In a floor cleaning robot, one part braces the plastic chassis, takes the thrust of the wheel springs and carries a lift motor. Positions are from the robot's centre on the floor: x forward, y left, z up, in mm.

1. It lies on the chassis at z 123, with 3.5 mm screws at (46, ±91) and (-50, ±40).
2. Spring seats hang under it on 3.5 mm screws at (6, ±101.5). Each pushes up with 43 N.
3. The motor's face looks astern at x -83. Its shaft is at y 0, z 102.5, with a 10 mm boss. M3 screws sit at y 8 and -25, 9 above and below the shaft.
4. A 6 mm sensor barrel sits at y 19, level with the shaft.
5. A jam loads the shaft with 235 N downward at x -92. The chassis is open there from x -97 to -57.
6. Keep clear of z 130, a duct (x -43 to -23, y 65 to 107), leads beyond y ±51 behind x -40, and a 5 mm pip at (-5, 0) down to z 124.
7. 2,000 a year, in damp air.

A flat plate with one tongue bent down does both jobs, so the part is cut by laser and bent once. At 2,000 a year a stamping die isn't worth its price. Galvanised steel, grade DX51D, suits damp air.

The jammed lift sets the thickness. The plate overhangs the opening in the chassis, and at x -70 it narrows to 59 mm. There the moment is 235 N x 22 mm = 5,170 N mm. With 3.04 mm sheet the section modulus is 59 x 3.04² / 6 = 91 mm³, which gives 57 MPa. Sheet of 1.5 mm would see 234 MPa, beyond what this grade is sure to bear.

In front the plate spreads to 228 mm to reach the spring seats. Behind x -16 it narrows to 100 mm, between the duct and the leads. An 8 mm hole clears the pip. The tongue has an 11 mm hole for the motor's boss, four screw holes of 3.4 mm and one of 6.1 mm for the sensor.

The part in build123d (millimetres):

```python
"""Stiffener. It braces the chassis, takes the wheel springs, and carries the lift motor on its tongue."""

import math
from build123d import *

SIDES = (-1, 1)  # right, left
THICK = 3  # of the chassis under the plate
FAR = 300  # beyond the robot
LEDGE_Z = 130  # the upper body stands here
ROOF_Z = 120
ROOF_TOP = ROOF_Z + THICK
TOWERS, ROOF_SCREWS = [(46, s * 91) for s in SIDES], [(-50, s * 40) for s in SIDES]
GLUE = 0.1  # play of a glued seat
CLEAR = {2.2: 2.5, 2.9: 3.3, 3: 3.4, 3.5: 3.9, 4: 4.5, 5: 5.5}
WHEEL_X = 6
MOTOR_Y = 100
PLATE_T = 3.04
PIN_D = 6
LIFT_X = -86
LIFT_Z = 102.5
HOME_R = 19
LIFT_HOLES = [(y, s * 9) for y in (8, -25) for s in SIDES]


def polar(r, degrees):
    return r * math.cos(math.radians(degrees)), r * math.sin(math.radians(degrees))


def outline(*corners):
    """A polygon through (x, y), or (x, y, r) where the corner is rounded."""
    turning = sum(a[0] * b[1] - b[0] * a[1] for a, b in zip(corners, corners[1:] + corners[:1]))
    with BuildSketch(mode=Mode.PRIVATE) as sketch:
        Polygon(*[c[:2] for c in (corners if turning > 0 else corners[::-1])], align=None)
        for x, y, r in (c for c in corners if len(c) == 3 and c[2] > 0):
            fillet(sketch.vertices().sort_by_distance((x, y, 0))[0], r)
    return sketch.sketch


def discs(d, *places):
    with BuildSketch(mode=Mode.PRIVATE) as sketch:
        with Locations(*(places or [(0, 0)])):
            Circle(d / 2)
    return sketch.sketch


def bent_strip(t, *points):
    """The edge view of a sheet of thickness t, bent at the corners of its middle line to an inner radius of t."""
    ways = [(Vector(b) - Vector(a)).normalized() for a, b in zip(points, points[1:])]
    left, right = [], []
    for point, a, b in zip(points, ways[:1] + ways, ways + ways[-1:]):
        shift, turn = Vector(-a.Y - b.Y, a.X + b.X) * (t / 2 / (1 + a.dot(b))), round(a.cross(b).Z)
        for edge, way in ((left, 1), (right, -1)):
            corner = Vector(point) + shift * way
            edge.append((corner.X, corner.Y, abs(turn) * t * (1.5 - way * turn / 2)))
    return outline(*left, *right[::-1])


def prism(sketch, z0, z1, taper=0, at=None, plane=Plane.XY):
    """The sketch extruded from z0 to z1 of the plane. It narrows toward z1 by the taper, and has its true size at z0, or at "at"."""
    way, solids = Vector(0, 0, math.copysign(1, z1 - z0)), []
    for face in sketch.faces():
        solid = Solid.extrude(Pos(0, 0, z0) * face, way * abs(z1 - z0))
        if taper:
            walls = [f for f in solid.faces() if abs(f.normal_at().Z) < 0.5]
            solid = solid.draft(walls, Plane((0, 0, z0 if at is None else at), z_dir=way), taper)
        solids.append(plane * solid)
    return Part(solids)


def across(sketch, y0=-FAR, y1=FAR):
    """A side view, drawn in x and z, extruded along y."""
    return prism(sketch, -y1, -y0, plane=Plane.XZ)


def pocket(*args, **sizes):
    add(prism(*args, **sizes), mode=Mode.SUBTRACT)


def trim_to(solid):
    add(solid, mode=Mode.INTERSECT)


def facing(degrees):
    """An upright plane through the z axis whose normal points that way; its y is the height."""
    return Plane((0, 0, 0), x_dir=polar(1, degrees + 90), z_dir=polar(1, degrees))


FORE = facing(0)
SEAT_PIP = (-5, 0)  # where the melt enters
SPRING_PEGS = [(WHEEL_X, s * (MOTOR_Y + PLATE_T / 2)) for s in SIDES]

x, z = LIFT_X + PLATE_T / 2, ROOF_TOP + PLATE_T / 2
half = [(55, 100, 4), (43, 100, 3), (43, 114, 4), (-16, 114, 6), (-16, 50, 6), (-58, 50, 6)]
with BuildPart() as stiffener:
    add(across(bent_strip(PLATE_T, (55, z), (x, z), (x, LIFT_Z - 16))))
    trim_to(prism(outline(*half, (-70, 26, 6), (-FAR, 26), (-FAR, -33), (-70, -33, 6), *[(u, -v, r) for u, v, r in half[::-1]]), 0, LEDGE_Z))
    pocket(discs(CLEAR[3.5], *TOWERS, *ROOF_SCREWS, *SPRING_PEGS) + discs(8, SEAT_PIP), ROOF_TOP, LEDGE_Z)
    pocket(Pos(0, LIFT_Z) * (discs(11) + discs(CLEAR[3], *LIFT_HOLES) + discs(PIN_D + GLUE, (HOME_R, 0))), LIFT_X, LIFT_X + PLATE_T, plane=FORE)

result = stiffener.part
```
